If a robot's turning axis runs past its limit at full speed, something cheap has to give way. That is this part's only task. Two are fitted in each robot, one for each direction, so we need 3,000 a year plus spares.

It stands on a steel slider, in a reamed hole of Ø24, 8 mm deep, that ends in a drill's cone. At its other end it carries a polyurethane buffer, Ø25, with an M6 stud 8 mm long. From the slider's face to the buffer's foot there are 90 mm. The guide that it runs in is 42 mm wide and about 40 mm high. It curves round the robot's axis, between radii of 200 and 242 mm, and its inner wall comes within 4.5 mm of the straight sleeve.

It must take up 2.1 kJ, once. The force should stay near 50 kN, to spare the reducer, and must not act before a real overrun: slow bumps are the buffer's affair. Afterwards a fitter changes it.

At 50 kN, 2.1 kJ need 42 mm of stroke; I plan for 50 mm, which takes 2.5 kJ. A thin steel tube that folds up lengthwise keeps its force fairly even over such a stroke, and mild steel folds without cracking.

I saw it from 25 mm bright bar and drill it to 20 mm. A flat-bottomed drill finishes the floor, as an ordinary point would cut a cone 6 mm deep into the solid end. The 2.5 mm wall has a section of 177 mm², so 50 kN is a mean stress of 283 MPa. The hollow part outside the slider is 80 mm long, which leaves 30 mm for the folded metal. The far end stays solid for 10 mm and is tapped M6 for the buffer.

The open end is turned down to a spigot 8 mm long, 0.04 mm over the hole's 24 mm, and pressed in. The step beside it is only about 0.5 mm wide. Under full force it will bed in until the spigot meets the cone. A crush test must confirm that, and the force. It has to be done in the curved guide, where the folds may rub on the inner wall.

The part in CadQuery (millimetres):

```python
"""Crush sleeve."""

import cadquery as cq

LEAD_IN = 0.5
PRESS = 0.02
STOP_BUFFER = (25, 18, 6)
CRUSH_SLEEVE = (20, 25, 90)
CRUSH_END = 10
CRUSH_SEAT = (24, 8)


def crush_section():
    (_, outside, length), seat, deep = CRUSH_SLEEVE, (CRUSH_SEAT[0] + 2 * PRESS) / 2, CRUSH_SEAT[1]
    return [(seat - LEAD_IN, -deep), (seat, 1 - deep), (seat, 0), (outside / 2, 0), (outside / 2, length)]


bore, _, length = CRUSH_SLEEVE
result = (
    cq.Workplane("XZ")
    .polyline([
        (0, length - CRUSH_END),
        (bore / 2, length - CRUSH_END),
        (bore / 2, -CRUSH_SEAT[1]),
        *crush_section(),
        (0, length),
    ])
    .close()
    .revolve(360, (0, 0, 0), (0, 1, 0))
    .faces(">Z")
    .workplane(origin=(0, 0, length))
    .hole(STOP_BUFFER[2])
)
```
